A sweeper's air filter is shaken clean while it floats between two soft seals, one above the pack and one below. One design serves both places. Measure from the filter's centre.

- Filter: 112 × 298 mm, with a flat rim 10 mm wide.
- The gap for each seal is 4.4 mm.
- The pack weighs 0.55 kg and is shaken with 25 N at 100 Hz; it must not lose contact.
- Above, the shaking motor sits on a flat 3 mm plate that lies on the filter; the upper seal fills the gap between this plate and the roof. A bay for the motor opens through the roof up to y = −105 mm. The air window in the plate starts at y = −99 mm. Air must not pass from one to the other.
- Fine dust. 100 a year.

The seal has two jobs, to keep dust in and to let the filter move. Soft polyurethane foam does both. A 6 mm sheet is squeezed to 4.4 mm, about a quarter, where it presses with some 10 kPa.

The frame is 102 × 288 mm outside and 5 mm wide. Its inner edge lines up with the filter's rim, so it covers no pleats, and half the rim's width is left for errors of position.

A cross bar, also 5 mm wide, lies from y = −104 to −99 mm and shuts the motor's bay off from the air window. In the lower place the bar does no work and covers under 2% of the opening.

Frame and bar together have about 4,220 mm², so the upper seal presses with 42 N. In the lower place the bar hangs over the opening, and only the frame's 3,760 mm² press, with 38 N. Both are more than the 25 N of the shaker, and contact holds. The laser cuts frame and bar in one piece, without joints.

CAD program (CadQuery, mm):

```python
"""Filter seal. Its cross bar shuts the shaker's bay off from the air window. Drawn as it lies above the filter: x and y start at the filter's centre, and z = 0 is the seal's top."""

import cadquery as cq

FOAM_T = 6
SEAL_W = 5
FILTER_L = 112
FILTER_W = 298
FILTER_RIM = 10
SHAKER_BAY = 35


def filter_window(grow=0):
    return (
        cq.Workplane("XY")
        .rect(FILTER_L - 2 * FILTER_RIM + 2 * grow, FILTER_W - 2 * FILTER_RIM + 2 * grow)
        .extrude(-FOAM_T)
        .edges("|Z")
        .fillet(2 + grow)
    )


SHAKER_BAR = SHAKER_BAY + FILTER_RIM + SEAL_W / 2 - FILTER_W / 2

bar = (
    cq.Workplane("XY")
    .center(0, SHAKER_BAR)
    .rect(FILTER_L - 2 * FILTER_RIM, SEAL_W)
    .extrude(-FOAM_T)
)

result = filter_window(SEAL_W).cut(filter_window()).union(bar)
```
